Design the spindle that turns a robot's mop pad and slides up to lift it. Heights are from its lower end.

1. The pad's carrier has a hexagonal stem, 7 mm across flats and 7.65 mm long. A 4 mm magnet in it ends at 9.45 mm.
2. A 6 x 3 mm magnet in the spindle must face it almost touching. Above that magnet goes a 6 x 20 mm aluminium spacer, which spreads heat.
3. A 2.5 mm cross pin at 34 mm takes the drive: 0.22 N m at 180 rpm, 0.8 at a jam. It sticks out on one side only, and is pushed there about 7.2 mm from the axis.
4. The spindle turns and slides 12 mm in a 12.1 mm bore and through a tight felt ring.
5. At 37 mm a washer, 8.7 mm inside, and a spring, 8.8 mm inside, press down on it.

Wet below, up to 40 °C around it. 600,000 a year.

Bore and felt want a smooth, parallel shaft, so this is acetal, 11.9 mm across, moulded lying in the parting plane. Its running face then needs no draft. One slide forms the socket at the lower end, another the bore at the top.

From below, a 7.2 mm hexagon takes the stem with little play and leaves 1.8 mm of wall at its corners. Above it a 4.7 mm neck lets the pad's magnet through but stops the spindle's own, whose face sits at 9.5 mm, 0.05 from the other.

Magnet and spacer drop in from the top through a 6.7 mm bore. The cross pin, pressed into a 2.45 mm hole, shuts them in, so nothing is glued. At a jam the pin loads the nearer wall with about 140 N on 2.6 x 2.45 mm, or 22 MPa.

The shaft ends at 37 mm in a shoulder for the washer, and an 8.6 mm spigot, 2 mm high, centres washer and spring.

CAD program (build123d, mm):

```python
"""Spindle. Its lower end lies at z = 15, so each z here is 15 more than the brief's height."""

import math
from build123d import *

DRAFT = 0.6


def polar(radius, angle, centre=(0, 0)):
    return centre[0] + radius * math.cos(math.radians(angle)), centre[1] + radius * math.sin(math.radians(angle))


MAGNET_SEAT = 6.1
PIN_D = 2.5
PAD_HEX = 7
SPINDLE_D, SPINDLE_BORE, SPINDLE_Z, SPRING_PILOT, CROSS_PIN_Z, MOP_SPRING_D, MAGNET_Z = 12, 6.7, (15, 52), 2, 49, 10, 24.5


def outline(*points):
    """A closed outline through (x, y) or (x, y, corner radius)."""
    with BuildSketch() as sketch:
        Polygon(*[p[:2] for p in points], align=None)
        for p in points:
            if len(p) > 2 and p[2]:
                fillet(sketch.vertices().sort_by_distance((p[0], p[1], 0))[0], p[2])
    return sketch.sketch


def disc(d, *places):
    with BuildSketch() as sketch:
        with Locations(*(places or [(0, 0)])):
            Circle(d / 2)
    return sketch.sketch


def hexagon(flats, at=(0, 0), angle=0):
    return outline(*[polar(flats / math.sqrt(3), angle + 60 * k, at) for k in range(6)])


def prism(sketches, z0, z1, draft=DRAFT, on=Plane.XY):
    """Solids from z0 to z1 that narrow toward z1."""
    solids = []
    for sketch in sketches if isinstance(sketches, list) else [sketches]:
        for face in sketch.faces():
            solid = Solid.extrude(Pos(0, 0, z0) * face, (0, 0, z1 - z0))
            if draft:
                walls = [f for f in solid.faces() if abs(f.normal_at().Z) < 0.5]
                solid = solid.draft(walls, Plane((0, 0, z0), z_dir=(0, 0, z1 - z0)), draft)
            solids.append(on.location * solid)
    return solids


def pad(sketches, z0, z1, draft=DRAFT, on=Plane.XY):
    add(prism(sketches, z0, z1, draft, on))


def pocket(sketches, z0, z1, draft=DRAFT, on=Plane.XY):
    add(prism(sketches, z0, z1, draft, on), mode=Mode.SUBTRACT)


def pierce(sketches, z0, z1, on=Plane.XY):
    pocket(sketches, z0, z1, 0, on)


SIDE_VIEW = Plane.YZ  # sketch in (y, z), depth along x

z0, z1 = SPINDLE_Z
with BuildPart() as spindle:
    pad(disc(SPINDLE_D - 0.1), z0, z1, 0)
    chamfer(spindle.faces().sort_by(Axis.Z)[-1].edges(), 0.3)
    pad(disc(MOP_SPRING_D - 1.4), z1, z1 + SPRING_PILOT, 0)
    pocket(hexagon(PAD_HEX + 0.2), z0, MAGNET_Z - 1.2)
    pierce(disc(4.7), MAGNET_Z - 1.2, MAGNET_Z)  # the magnet lies between this shoulder and a spacer under the cross pin
    pierce(disc(MAGNET_SEAT), MAGNET_Z, MAGNET_Z + 3)
    pocket(disc(SPINDLE_BORE), z1 + SPRING_PILOT, MAGNET_Z + 3)
    pierce(disc(PIN_D - 0.05, (0, CROSS_PIN_Z)), -SPINDLE_D, SPINDLE_D, SIDE_VIEW)

result = spindle.part
```
